Between a pair of rocker arms and a breaker's pull rod sits a stack of disc springs. This part supports the stack and passes the rockers' lift into it. Datum: the axis of the cross pin, 10 mm in diameter, that joins it to the rockers.

The pull rod's tail, 19.95 mm in diameter, slides through it upright. The cross pin passes through a slot in the tail, 10 mm wide and 17.2 mm long, which leaves the tail free to slide. The spring stack, 40 mm outside, stands 22 mm above the datum and rests on its outer rim. A nut of 28 mm on the tail bears from below, 10 mm under the datum, and holds the preload. The rockers' inner faces are 31 mm apart, and they reach up to 15 mm above the datum. Fixed ribs stand 44 mm apart. The stack pushes with 1,200 N open and 2,000 N closed, for 10,000 operations. Quantity: 3,600 a year.

Everything here lies round one axis except the pin, so it is a turned part in C45, zinc plated, with the bore reamed to 20 for the sliding tail. The hole of 10 for the pin is reamed across it in a jig.

The body is 30 in diameter, which leaves 0.5 to each rocker. The stack needs more than that, so the top widens to a flange of 42 with 1 mm to each rib. The flange starts 17 above the pin, clear of the rockers, and is 5 thick. The springs load it 5 mm outside the body: 2,000 × 5 / (2π × 15) = 106 N mm per mm, or 25 N/mm². The pin bears on two walls of 5 mm, at 2,000 / (2 × 5 × 10) = 20 N/mm². The flat lower end is the stop for the nut.

The model, in build123d:

```python
"""Spring cup."""

from math import atan2, cos, degrees, dist, radians, sin, tan
from build123d import *

CUT = Mode.SUBTRACT


def polar(centre, radius, angle):
    return (centre[0] + radius * cos(radians(angle)), centre[1] + radius * sin(radians(angle)))


def heading(a, b):
    return degrees(atan2(b[1] - a[1], b[0] - a[0]))


O = (0, 0)
PIN_D = 10
CUP_SEAT = 22
TAIL_D = 20
CUP_BOTTOM = -10
WAYS = {"X": (1, 0, 0), "Y": (0, 1, 0), "Z": (0, 0, 1)}


def across(axis, at):
    return {"X": Plane.YZ.offset(at), "Y": Plane.XZ.offset(-at), "Z": Plane.XY.offset(at)}[axis]


def outline(points):
    """A polygon; a third number rounds that corner."""
    if sum(a[0] * b[1] - b[0] * a[1] for a, b in zip(points, [*points[1:], points[0]])) < 0:
        points = points[::-1]
    corners = []
    for before, p, after in zip([points[-1], *points], points, [*points[1:], points[0]]):
        back, on, r = heading(p, before), heading(p, after), p[2] if len(p) > 2 else 0
        half = ((on - back + 180) % 360 - 180) / 2
        leg, crown = r / tan(radians(abs(half))), r / sin(radians(abs(half))) - r
        corners.append((polar(p, leg, back), polar(p, crown, back + half), polar(p, leg, on)))
    arcs = [Edge.make_three_point_arc(*corner) for corner in corners if dist(corner[0], corner[2]) > 1e-6]
    lines = [Edge.make_line(a[2], b[0]) for a, b in zip(corners, [*corners[1:], corners[0]]) if dist(a[2], b[0]) > 1e-6]
    with BuildSketch() as sketch:
        make_face(arcs + lines)
    return sketch.sketch


def rounds(axis, places, d, start, end, mode=Mode.ADD):
    with BuildSketch(across(axis, start)) as sketch:
        with Locations(*places):
            Circle(d / 2)
    extrude(sketch.sketch, end - start, dir=WAYS[axis], mode=mode)


def holes(axis, places, d, start=-700, end=700):
    rounds(axis, places, d, start, end, CUT)


def turned(axis, section, mode=Mode.ADD, at=(0, 0, 0)):
    """A section of (radius, length) revolved about an axis."""
    radial, normal = {"X": ((0, 1, 0), (0, 0, -1)), "Y": ((1, 0, 0), (0, 0, 1)), "Z": ((1, 0, 0), (0, -1, 0))}[axis]
    sketch = outline(section) if isinstance(section, list) else section
    revolve(Plane(at, radial, normal) * sketch, Axis(at, WAYS[axis]), mode=mode)


with BuildPart() as part:
    turned("Z", [(TAIL_D / 2, CUP_BOTTOM), (15, CUP_BOTTOM, 1), (15, CUP_SEAT - 5, 1), (21, CUP_SEAT - 5), (21, CUP_SEAT), (TAIL_D / 2, CUP_SEAT)])
    holes("X", [O], PIN_D)

result = part.part
```
